Four of these hold a stepper motor together: rear cap, stator and front cap. That makes 2 million a year, for indoor use.

Start from the seat under the head, in a sunk corner of the aluminium rear cap. The corner is 2.2 mm deep, and its wall stands 3.2 mm from the hole's axis. The hole is 3.4 mm, countersunk to 3.8 mm. The clamped length is 29.8 mm. Then comes the front cap, 8 mm thick, with an M3 x 0.5 thread right through.

The customer's own screws enter that same thread from the far side and need 4.5 mm of it, so stay out of that part. The joint must stay tight through heating and cooling at about 1 kN a screw. An automatic driver works from behind. The head may stand out of its corner by up to 1 mm.

Length settles this screw. The clamped 29.8 mm plus all the thread we may use, 3.5 mm, gives 33.3 mm at most. I make it 33 mm, which engages 3.2 mm and leaves the customer 4.8 mm. At 2 million a year it is worth heading to that size.

It is cold headed from C10C, with a rolled M3 thread and zinc plating for indoor use. A torque of 0.6 N m gives 0.6 / (0.2 x 0.003 m) = 1 kN, about 200 MPa in the thread. The clamped length is ten diameters, and its stretch keeps the joint tight as it settles.

The pan head is 5.6 mm across, which leaves 0.4 mm to the corner's wall and seats well outside the 3.8 mm countersink. It is 2.4 mm high, so it stands 0.2 mm proud. A cross recess 1.4 mm deep centres the driver.

The model, in CadQuery:

```python
"""Tie screw. z = 0 is the face under the head."""

import cadquery as cq

BODY_LENGTH = 40
THREAD = 3  # NEMA 17, M3
THREAD_PITCH = 0.5
EDGE_BREAK = 0.3
STEP_DEPTH = 2.2
FREE_THREAD = 4.8  # what the tie screws leave of the mounting holes; NEMA 17 asks for 4.5, also on a short stack
SCREW_LENGTH = BODY_LENGTH - STEP_DEPTH - FREE_THREAD  # no stock length suits, so they are headed to size
SCREW_HEAD_D, SCREW_HEAD_HEIGHT, SCREW_CROWN = 5.6, 2.4, 1.2  # ISO 7045 pan head; it stands just proud of the rear face
SCREW_BLANK = THREAD - 0.65 * THREAD_PITCH
CROSS_SPAN, CROSS_WIDTH, CROSS_DEPTH = 3, 0.7, 1.4  # for a size 1 cross driver, straight-sided
CROSS_FUNNEL = 1.9

head = cq.Workplane("XY").circle(SCREW_HEAD_D / 2).extrude(SCREW_HEAD_HEIGHT).faces(">Z").edges().fillet(SCREW_CROWN)
blank = cq.Workplane("XY").circle(SCREW_BLANK / 2).extrude(-THREAD_PITCH)
thread = (
    cq.Workplane("XY", origin=(0, 0, -SCREW_LENGTH))
    .circle(THREAD / 2)
    .extrude(SCREW_LENGTH - THREAD_PITCH)
    .faces("<Z")
    .edges()
    .chamfer(EDGE_BREAK)
)

cross_floor = cq.Workplane("XY", origin=(0, 0, SCREW_HEAD_HEIGHT - CROSS_DEPTH))
cross = cross_floor.box(CROSS_SPAN, CROSS_WIDTH, CROSS_DEPTH, centered=(True, True, False)).union(
    cross_floor.box(CROSS_WIDTH, CROSS_SPAN, CROSS_DEPTH, centered=(True, True, False))
)
funnel = cq.Workplane(
    obj=cq.Solid.makeCone(
        CROSS_WIDTH / 4, CROSS_FUNNEL / 2, CROSS_DEPTH, pnt=cq.Vector(0, 0, SCREW_HEAD_HEIGHT - CROSS_DEPTH)
    )
)

result = head.union(blank).union(thread).cut(cross).cut(funnel)
```
